Behind a network jack's circuit board, this piece guides eight solid wires (22 to 24 AWG) into eight contact forks and closes the jack's rear. Heights run back from the joint with the 20.4 × 16.6 mm housing; the other datum is the middle between two rows of forks. The 1.6 mm board lies on the joint. The forks are 2.4 × 0.5 mm, stand 6.4 mm either side of the middle at ±2.7 and ±5.9 mm along each row, and end at 10 mm. The housing offers two 4.4 mm wide catch edges, centred 1.6 mm to one side of the middle, 2.3 mm in front of the joint and 12.2 mm apart. Housing and board are centred 0.4 mm to that same side. Each long side of the housing has a recess for a tongue, centred likewise and 1.15 mm deep, which narrows from 11.6 mm at the joint to 10.6 mm at its end, 3.1 mm in front of the joint. The board measures 17.8 × 14 mm, with a 5 mm long waist of 9.4 mm between the catch edges; the contact springs' tails stand 0.4 mm out of its back, 2.7 and 3.9 mm to the other side of the middle. A 15 × 7.6 mm label covers the deck between the rows. A wire cap straddles each row between walls 4.25 and 8.55 mm from the middle, rests at 11.9 mm, and has a 1.5 mm wide barb that reaches in to 7.45 mm at height 8.6 mm. Pulling it off takes about 25 N. UL 94 V-0 applies; 2,000,000 a year.

It touches live metal and needs springy hooks, so it is moulded in V-0 polycarbonate. Each row is 4.2 mm thick, which leaves 0.05 mm to the cap's walls, and has tapered tips that part the wire pairs. Slots 0.7 mm wide pinch the insulation, and their floor at 5.9 mm stops the wire well below the fork's tip. Pockets from below back the forks.

Two hidden hooks hold the block. The slope of each barb draws it down, and a square land 0.2 mm deep locks it: 25 N ÷ (2 × 4 × 0.2 mm²) = 16 MPa. Four small crush ribs overlap the board by 0.05 mm to clamp it.

The middle post of each row carries the cap's catch in a recess. The catch's sloping underside lets the cap come off again. Windows let straight-pull steel form catches and hooks.

The model, in FreeCAD:

```python
"""Terminal block."""

import math

import FreeCAD as App
import Part
from FreeCAD import Vector

DRAFT, PLAY, EDGE = 0.5, 0.1, 0.3
WALL = 1.1
BODY_W = 16.6
BODY_X0 = -9.2
BODY_X1 = 11.2
TONGUE_MID, TONGUE_TOP, TONGUE_END, TONGUE_L = 1, 11.4, 10.4, 3
ROOM_W = 12.2
ROW_MID, ROW_X, ROW_T, DECK = 1.4, 6.4, 4.2, 3.3
POST_SHOULDER, POST_TOP, POST_TIP = 10.2, 11.9, 2
PAIR_Y, SLOT_PITCH, SLOT_W, SLOT_FLOOR = 4.3, 3.2, 0.7, 5.9  # 110 punch-down slots
LIP_Z, LIP_TOP, LIP_MOUTH, WELL_L, WELL_W, HEAD_R = 9.9, 11.3, 2.6, 2.2, 1.2, 0.9
RIB_W, RIB_H, PAD_W = 1.1, 0.4, 2.8
RECESS_W, RECESS_D, RECESS_Z, GROOVE_W, GROOVE_D = 2.4, 1.5, 5.6, 2.2, 0.9
NIB_W, NIB_H, NIB_Z, NIB_RAMP, CORE_W = 1.2, 0.8, 8, 1.2, 1.6  # the cap's catch, and the coring under the forks
HOOK_X = -0.2
HOOK_W = 4
HOOK_ROOT = 1.1
HOOK_T = 0.9
HOOK_BARB = 0.45
HOOK_LAND = 0.2
HOOK_Z = -2.3
HOOK_WINDOW = 1
CRUSH_W, CRUSH_L, CRUSH_H, CRUSH_X, CRUSH_Y = 0.5, 1.2, 0.2, 7.7, 6.4  # ribs that clamp the board
SLOTS = [pair * PAIR_Y + wire * SLOT_PITCH / 2 for pair in (-1, 1) for wire in (-1, 1)]
ROW_IN, ROW_OUT = ROW_X - ROW_T / 2, ROW_X + ROW_T / 2
BOARD_T = 1.6
FORK_T = 0.5
FORK_W = 2.4
FORK_H = 8.4


def lean(height):
    return height * math.tan(math.radians(DRAFT))


def wedge(x0, x1, width, z0, z1, in_x, in_y):
    """A block about y = 0 whose sides move in by in_x and in_y from z0 to z1."""
    y = width / 2
    solid = Part.makeWedge(x0, 0, -y, -y + in_y, x0 + in_x, x1, abs(z1 - z0), y, y - in_y, x1 - in_x)
    return solid.rotated(Vector(0, 0, 0), Vector(1, 0, 0), 90 if z1 > z0 else -90).translated(Vector(0, 0, z0))


def drafted(x0, x1, width, z0, z1, ys=(0,)):
    """Blocks or pockets that have their size at z0 and narrow toward z1 by the draft."""
    slope = lean(abs(z1 - z0))
    solid = wedge(min(x0, x1), max(x0, x1), width, z0, z1, slope, slope)
    return Part.makeCompound([solid.translated(Vector(0, y, 0)) for y in ys])


def rounded(x0, x1, width, z0, z1, r, ys=(0,)):
    """Drafted blocks that stand on z0, with upright corners rounded by r at z0."""
    x0, x1 = min(x0, x1), max(x0, x1)
    height, slope, y = z1 - z0, lean(z1 - z0), width / 2 - r
    up = Vector(0, 0, 1)
    parts = [wedge(x0 + r, x1 - r, width, z0, z1, 0, slope)]
    for x, v, angle in ((x1 - r, y, 0), (x0 + r, y, 90), (x0 + r, -y, 180), (x1 - r, -y, 270)):
        centre = Vector(x, v, z0)
        parts.append(Part.makeCone(r, r - slope, height, centre, up, 90).rotated(centre, up, angle))
    solid = wedge(x0, x1, 2 * y, z0, z1, slope, 0).multiFuse(parts).removeSplitter()
    return Part.makeCompound([solid.translated(Vector(0, y, 0)) for y in ys])


def prism(points, direction):
    return Part.Face(Part.makePolygon(points + points[:1])).extrude(direction)


def across(points, width, y=0):
    """An outline in x and z, extruded to a width about y."""
    return prism([Vector(u, y - width / 2, z) for u, z in points], Vector(0, width, 0))


def along(points, length, x=0):
    """An outline in y and z, extruded to a length about x."""
    return prism([Vector(x - length / 2, u, z) for u, z in points], Vector(length, 0, 0))


def even(half, about=0):
    """A symmetric outline from its right half."""
    return [(about + u, z) for u, z in half] + [(about - u, z) for u, z in half[::-1]]


def block_pockets():
    """All that opens downward in the rows: coring whose roof guides the forks into their pockets, and a window under each catch for the cap."""
    core_top, back = SLOT_FLOOR - WALL, ROW_OUT - RECESS_D
    pockets = drafted(ROW_X - CORE_W / 2, ROW_X + CORE_W / 2, SLOT_PITCH + FORK_W + EDGE, 0, core_top, (PAIR_Y, -PAIR_Y))
    pockets = pockets.common(across(even([(CORE_W / 2, 0), (CORE_W / 2, core_top - WALL), (FORK_T / 2, core_top)], ROW_X), BODY_W))
    pockets = pockets.fuse(
        drafted(ROW_X - (FORK_T + EDGE) / 2, ROW_X + (FORK_T + EDGE) / 2, FORK_W + EDGE, 0, BOARD_T + FORK_H + 2 * PLAY, SLOTS)
    )
    pockets = pockets.fuse(drafted(back - PLAY, back + NIB_H + PLAY, NIB_W + 2 * PLAY, 0, NIB_Z + NIB_RAMP))
    # The ramp under the catch lets the cap be pulled off
    pockets = pockets.cut(
        across([(back - WALL, NIB_Z), (back, NIB_Z), (back + NIB_H, NIB_Z + NIB_RAMP), (back - WALL, NIB_Z + NIB_RAMP)], RECESS_W)
    )
    return pockets.fuse(pockets.mirror(Vector(0, 0, 0), Vector(1, 0, 0)))


def hook_windows():
    """Openings in the deck over the hooks' barbs; the label covers them."""
    x, y = HOOK_X - ROW_MID, ROOM_W / 2 - PLAY / 2 - lean(DECK - HOOK_Z) + HOOK_WINDOW / 2
    return drafted(x - HOOK_W / 2 - PLAY, x + HOOK_W / 2 + PLAY, HOOK_WINDOW, DECK, HOOK_Z - PLAY, (y, -y))


x0, x1, ceiling = BODY_X0 - ROW_MID, BODY_X1 - ROW_MID, BOARD_T + CRUSH_H - PLAY / 2
row = [(ROW_T / 2, DECK), (ROW_T / 2 - lean(POST_SHOULDER - DECK), POST_SHOULDER), (POST_TIP / 2, POST_TOP)]

# Base and two rows with tapered tips
block = drafted(x0, x1, BODY_W, 0, POST_TOP)
block = block.common(across([(x0, 0), (x1, 0), (x1, DECK), *even(row, ROW_X), *even(row, -ROW_X), (x0, DECK)], BODY_W))
block = block.removeSplitter()
block = block.makeFillet(EDGE, [e for e in block.Edges if e.CenterOfMass.z > PLAY])

# Side tongues, and the room for the board and the springs' tails
block = block.fuse(across(even([(TONGUE_END / 2, -TONGUE_L), (TONGUE_TOP / 2, 0)], TONGUE_MID - ROW_MID), BODY_W))
block = block.cut(drafted(x0 + WALL, x1 - WALL, BODY_W - 2 * WALL + PLAY, -TONGUE_L, ceiling))
for low, high in ((x0 + WALL, -ROW_OUT + EDGE), (-ROW_IN, ROW_IN + EDGE)):
    block = block.cut(drafted(low, high, BODY_W - 2 * WALL + PLAY, -TONGUE_L, DECK - WALL))

# Wire slots: narrow between pointed lips, with a wider well between the posts' heads
lips = [s * ROW_X + k * (WELL_L + WALL) / 2 for s in (1, -1) for k in (1, -1)]
lip = [(SLOT_W / 2, SLOT_FLOOR), (SLOT_W / 2 + lean(LIP_Z - SLOT_FLOOR), LIP_Z), (LIP_MOUTH / 2, LIP_TOP), (LIP_MOUTH / 2, POST_TOP)]
side = WELL_W / 2 + lean(POST_TOP - SLOT_FLOOR)
well = [(WELL_W / 2, SLOT_FLOOR), (side, POST_TOP), (side + WALL, POST_TOP), (side + WALL, POST_TOP + WALL)]
for y in SLOTS:
    for x in lips:
        block = block.cut(along(even(lip, y), WALL, x))
    for x in (ROW_X, -ROW_X):
        tool = along(even(well, y), WELL_L, x)
        heads = [
            e for e in tool.Edges
            if abs(e.CenterOfMass.z - POST_TOP) < PLAY and abs(e.CenterOfMass.y - y) < side + PLAY
        ]
        block = block.cut(tool.makeFillet(HEAD_R, heads))

back, crest, face, slant = ROW_OUT - RECESS_D, NIB_Z + NIB_RAMP + EDGE, ROOM_W / 2 - PLAY / 2, lean(DECK - HOOK_Z)
block = block.cut(hook_windows())
nib = [(back - PLAY, NIB_Z), (back + NIB_H, NIB_Z), (back + NIB_H, crest), (back + EDGE, POST_TOP), (back - PLAY, POST_TOP)]
hook = [
    (face - slant, DECK),
    (face - HOOK_ROOT, DECK),
    (face - HOOK_ROOT, DECK - WALL),
    (face - HOOK_T, -TONGUE_L),
    (face + 2 * PLAY, -TONGUE_L),
    (face + HOOK_BARB, HOOK_Z - EDGE),
    (face + HOOK_BARB, HOOK_Z - PLAY),
    (face + HOOK_BARB - HOOK_LAND, HOOK_Z - PLAY),
    (face, HOOK_Z + PLAY / 2),
]
for s in (1, -1):
    # A rib under each slot and a pad between the pairs; in the middle post a groove inside, and outside a recess with the cap's catch
    block = block.fuse(rounded(s * (ROW_OUT - WALL), s * (ROW_OUT + RIB_H), RIB_W, DECK, SLOT_FLOOR, EDGE, SLOTS))
    block = block.fuse(rounded(s * (ROW_OUT - WALL), s * (ROW_OUT + RIB_H), PAD_W, DECK, RECESS_Z, EDGE))
    block = block.cut(drafted(s * (ROW_IN - WALL), s * (ROW_IN + GROOVE_D), GROOVE_W, POST_TOP, DECK))
    block = block.cut(drafted(s * back, s * (ROW_OUT + WALL), RECESS_W, POST_TOP, RECESS_Z))
    block = block.fuse(across([(s * u, z) for u, z in nib], NIB_W))
    # Tapered hook, whose barb draws the block down by its slope and locks by its square land, and crush ribs on the board
    block = block.fuse(along([(s * u, z) for u, z in hook], HOOK_W, HOOK_X - ROW_MID))
    for y in (CRUSH_Y, -CRUSH_Y):
        block = block.fuse(across(even([(PLAY, ceiling - CRUSH_H), (CRUSH_W / 2, ceiling)], s * CRUSH_X), CRUSH_L, y))
block = block.cut(block_pockets())

result = block.removeSplitter()
Part.show(result)
```
